A ratchet load binder needs a pawl that drives its wheel one way, the other way, or not at all, as the driver's thumb sets it. Taking the pawl's pivot as datum, the wheel's axis is 56 mm away; its 16 gaps have round floors of 3 mm radius centred 29.9 mm from that axis, its teeth reach 32 mm and are 14 mm wide, and it passes up to 170 N m. The pawl turns on a 10 mm pin in a slot 20 mm wide whose roof lies 19 mm beyond the pivot, where a sprung 12 mm ball presses on it along the middle line and must keep its centre at least 21 mm from the pivot; 50,000 a year, working in mud and salt.

Two tips on one rocking piece give both directions, with idle in the middle. Each tip, rounded to 2.8 mm, nests in the gap one pitch off the middle line. The line from there to the pivot passes 21 mm from the wheel's axis, so 170 N m pushes 8.1 kN along the arm. I make the arms short, stout struts, 14 mm thick like the teeth.

The pawl rocks 29 degrees each way. In the middle both tips stand about 9 mm clear of the teeth.

The crown does the detent's work. A round seat holds the ball in neutral, and a slope on either side lets it keep turning a tip into the wheel. With a tip fully in, the ball's centre is 21 mm from the pivot, and the crests pass under the slot's roof.

Investment casting in 42CrMo4 gives this outline directly. The pivot is drilled 10.4 mm and the piece hardened. A 19.4 mm boss centres it in the slot.

The model, in FreeCAD:

```python
"""Pawl."""

import FreeCAD as App
import Part
from FreeCAD import Vector
from math import cos, hypot, radians, sin

CAST_R = 0.8  # edges of wheel and pawl
SLOT_W = 20
PIVOT_AT = 56
TEETH, WHEEL_T = 16, 14
TOOTH_APEX = 33.6
GAP_APEX = 25.3
GAP_R = 3
HUB_L = SLOT_W - 0.6
PAWL_SWING = 29  # each way from neutral
PAWL_TIP_R, PAWL_FACES = 2.8, (8, -30)  # the tip's outer and inner face, against the middle line
PAWL_OUTER, PAWL_INNER, PAWL_THROAT, PAWL_R = 16.5, 19, 1, 4
PAWL_CROWN, NEUTRAL_AT, CREST_R = 21, 22.8, 1  # slopes and middle seat for the ball
PAWL_HUB_D, BOSS_D, PAWL_HOLE = 20, 16, 10.4
BALL_D = 12


def polar(r, angle):
    return Vector(r * cos(radians(angle)), r * sin(radians(angle)), 0)


def both_sides(half):
    """An outline that is symmetric about X, from its upper half."""
    return [*half, *[(x, -y) for x, y in reversed(half) if y]]


def cylinder(length, d, x=0):
    """A cylinder along Z, centred on the XY plane."""
    return Part.makeCylinder(d / 2, length, Vector(x, 0, -length / 2))


def uprights(part):
    """The edges along Z, which have their middle on the XY plane."""
    return [e for e in part.Edges if abs(e.CenterOfMass.z) < 0.01]


def corners(part, points):
    """The upright edges at the given points and at their mirror images about X."""
    return [
        e
        for e in uprights(part)
        if any(hypot(e.CenterOfMass.x - p.x, abs(e.CenterOfMass.y) - p.y) < 0.01 for p in points)
    ]


def rims(part, d):
    return [e for e in part.Edges if isinstance(e.Curve, Part.Circle) and abs(2 * e.Curve.Radius - d) < 0.01]


CLICK = 360 / TEETH
GAP_FLANK = polar(TOOTH_APEX, CLICK / 2) - polar(GAP_APEX, 0)
GAP_CENTRE = polar(GAP_APEX + GAP_R * GAP_FLANK.Length / GAP_FLANK.y, CLICK)
SWING = App.Rotation(Vector(0, 0, 1), -PAWL_SWING)
PAWL_TIP = SWING.multVec(GAP_CENTRE - Vector(PIVOT_AT, 0, 0))
PAWL_APEX = PAWL_TIP - polar(PAWL_TIP_R / sin(radians(PAWL_FACES[0] - PAWL_FACES[1]) / 2), sum(PAWL_FACES) / 2)
PAWL_SHOULDER = PAWL_APEX + polar(PAWL_OUTER, PAWL_FACES[0])

knee = PAWL_APEX + polar(PAWL_INNER, PAWL_FACES[1])
half = [(PAWL_CROWN, 0), *[(p.x, p.y) for p in (PAWL_SHOULDER, PAWL_APEX, knee)], (-PAWL_THROAT, 0)]

# arms
outline = [Vector(x, y, -WHEEL_T / 2) for x, y in both_sides(half)]
pawl = Part.Face(Part.makePolygon(outline + outline[:1])).extrude(Vector(0, 0, WHEEL_T))
pawl = pawl.makeFillet(PAWL_TIP_R, corners(pawl, [PAWL_APEX]))
pawl = pawl.makeFillet(PAWL_R, corners(pawl, [PAWL_SHOULDER, knee]))

# hub, blended into the arms
pawl = pawl.fuse(cylinder(WHEEL_T, PAWL_HUB_D)).removeSplitter()
pawl = pawl.makeFillet(
    PAWL_R,
    [e for e in uprights(pawl) if abs(hypot(e.CenterOfMass.x, e.CenterOfMass.y) - PAWL_HUB_D / 2) < 0.01],
)

# middle seat for the ball
pawl = pawl.cut(cylinder(WHEEL_T, BALL_D, NEUTRAL_AT))
crest_x = max(e.CenterOfMass.x for e in uprights(pawl))
pawl = pawl.makeFillet(CREST_R, [e for e in uprights(pawl) if e.CenterOfMass.x > crest_x - 0.01])
pawl = pawl.makeFillet(CAST_R, [e for e in pawl.Edges if abs(e.CenterOfMass.z) > WHEEL_T / 2 - 0.01])

# boss
pawl = pawl.fuse(cylinder(HUB_L, BOSS_D))
pawl = pawl.makeFillet(
    CAST_R, [e for e in rims(pawl, BOSS_D) if abs(e.CenterOfMass.z) < WHEEL_T / 2 + 0.01]
)
pawl = pawl.cut(cylinder(HUB_L, PAWL_HOLE))

result = pawl
Part.show(result)
```
